- This nut holds three bearings and a spacer against the collar of a small air-driven tool spindle.
- Datum: the rear face of the last bearing, 8 x 16 x 4 mm. Its inner ring is about 10.6 mm across there, and the shield beside it stands back 0.3 mm.
- The spindle has an M8x0.5 thread from 0.7 to 3.5 mm behind the datum. Behind that is a 7 mm tang, over which the nut must pass.
- The 16 mm bore round the bearing ends 1 mm behind the datum. A driving shaft begins 4 mm behind it.
- It carries 50 N of pull on the tool plus 20 N of bearing preload, at about 7,500 rpm.
- It sits in grease and oily air, out of the coolant.
- A fitter tightens it with an open spanner, before the driving shaft is there.
- 1,500 a year.

Pull on the tool reaches the bearings through this nut, so it carries at most 50 + 20 = 70 N on top of its tightening. I turn it from 42CrMo4 bar. No coolant gets here, so it need not be stainless.

It may press only on the inner ring. The outside is 11 mm, but 0.3 mm chamfers reduce the end face to 10.4 mm, just inside the ring's 10.6 mm. The wider part then starts clear of the shield.

The length is 3.5 mm. That covers the spindle's thread and leaves 0.5 mm to the driving shaft. It also lets 2.5 mm of the nut stand out of the bearing bore, where a thin spanner can reach it. Two flats, 10 mm apart, run the full length and leave a 1 mm wall over the thread.

Low-strength thread locker secures it, so the nut needs no locking feature of its own.

The part in build123d (millimetres):

```python
"""Lock nut."""

from build123d import *

EDGE = 0.3
SPINDLE_BEARING = (8, 16, 4)  # angular contact: a matched pair back to back in front, the third sprung
JOURNAL_D, SEAT_D, RING_W = SPINDLE_BEARING
LOCK_NUT_D = 11
LOCK_NUT_AF = 10
LOCK_NUT_L = 3.5


def steps(z, *lands):
    """A stepped profile that starts at z; each land is (diameter, z of its end)."""
    points = []
    for d, end in lands:
        points += [(d, z), (d, end)]
        z = end
    return points


def chamfered(profile, front=EDGE, rear=EDGE):
    """The profile with its two ends chamfered; negative sizes for a bore."""
    (d0, z0), *middle, (d1, z1) = profile
    start = [(d0 - 2 * front, z0)] * bool(front) + [(d0, z0 + abs(front))]
    return start + middle + [(d1, z1 - abs(rear))] + [(d1 - 2 * rear, z1)] * bool(rear)


def half_section(outside, inside=None):
    inside = inside or [(0, outside[0][1]), (0, outside[-1][1])]
    with BuildSketch(Plane.XZ) as section:
        Polygon(*dict.fromkeys((d / 2, z) for d, z in inside + outside[::-1]), align=None)
    return section.sketch


LOCK_NUT_OUT = chamfered(steps(0, (LOCK_NUT_D, LOCK_NUT_L)))

with BuildPart() as nut:
    revolve(half_section(LOCK_NUT_OUT, steps(0, (JOURNAL_D, LOCK_NUT_L))), Axis.Z)
    Box(LOCK_NUT_AF, 2 * LOCK_NUT_D, 3 * LOCK_NUT_L, mode=Mode.INTERSECT)

result = nut.part
```
